The aluminium deck of a robot's hull is screwed down on a rim of routed plates and folded sheet, and must keep out jets of water and dust (IP65).

Datum: the middle of the hull, x lengthwise.
- The rim's long sides are flat from y = 113 to 125 on both sides. Its ends are flat from x = ±220 to about ±244.
- Twelve M4 screws hold the deck at x = ±42, ±126, ±210 and y = ±119.
- Steel rings, 6 mm across and 2 mm high, set the gap at each screw. Two more stand at x = 240, y = ±88, under a heavy load on the deck. All fourteen lie loose and must stay in place while the deck is lowered.
- Wiring fills the opening inside the rim.
- 40 a year; the deck is reopened for repairs.

The rim is wide but made of folded and routed pieces, so the seal must swallow unevenness. Closed-cell EPDM foam, 3 mm thick, does so: the rings stop the deck at 2 mm, which squeezes it by a third. It is laser-cut in one piece, so there are no joints at the corners and no die to pay for.

The frame measures 464 × 250 mm outside and is 12 mm wide all round, which matches the long sides of the rim. Each screw has a 6 mm hole, the size of its ring, which keeps the ring from wandering, with 3 mm of foam left on either side.

The two loaded rings lie beyond the end strip. Two ears, 12 mm wide, reach out to x = 246 and hold them, so all fourteen rings are in place before the deck comes down.

The model, in build123d:

```python
"""Deck gasket."""

from build123d import *

HULL_HALF = 125
SIDE_T = 12
SIDE_IN = HULL_HALF - SIDE_T
HULL_LINE = [(0, -69), (55, -69), (130, -88), (255, -88), (305, -36), (305, 20), (245, 55), (220, 55)]  # inside of a shell
LIP_X = HULL_LINE[-1][0]
EDGE_Y = HULL_HALF - SIDE_T / 2
GASKET_FREE = 3
LIMITER_D = 6
TAIL_LIMITER_X = 240  # beside the shell's fold, where the load of the rear battery studs would crush the gasket
DECK_SCREW_X = range(-210, 211, 84)
STUDS = [(x, s * 88) for x in (-2, 141) for s in (-1, 1)]
DECK_SCREWS = [(x, s * EDGE_Y) for x in DECK_SCREW_X for s in (-1, 1)]
TAIL_LIMITERS = [(TAIL_LIMITER_X, y) for _, y in STUDS[2:]]

with BuildPart() as gasket:  # closed-cell EPDM, squeezed by a third when the deck meets its limiters
    with BuildSketch():
        RectangleRounded(2 * (LIP_X + SIDE_T), 2 * HULL_HALF, 4)
        with Locations(*TAIL_LIMITERS), Locations((LIMITER_D, 0)):  # ears that hold the tail's limiters
            RectangleRounded(TAIL_LIMITER_X - LIP_X, 2 * LIMITER_D, 4, align=(Align.MAX, Align.CENTER))
        RectangleRounded(2 * LIP_X, 2 * SIDE_IN, 4, mode=Mode.SUBTRACT)
        with Locations(*DECK_SCREWS, *TAIL_LIMITERS):
            Circle(LIMITER_D / 2, mode=Mode.SUBTRACT)
    extrude(amount=GASKET_FREE)

result = gasket.part
```
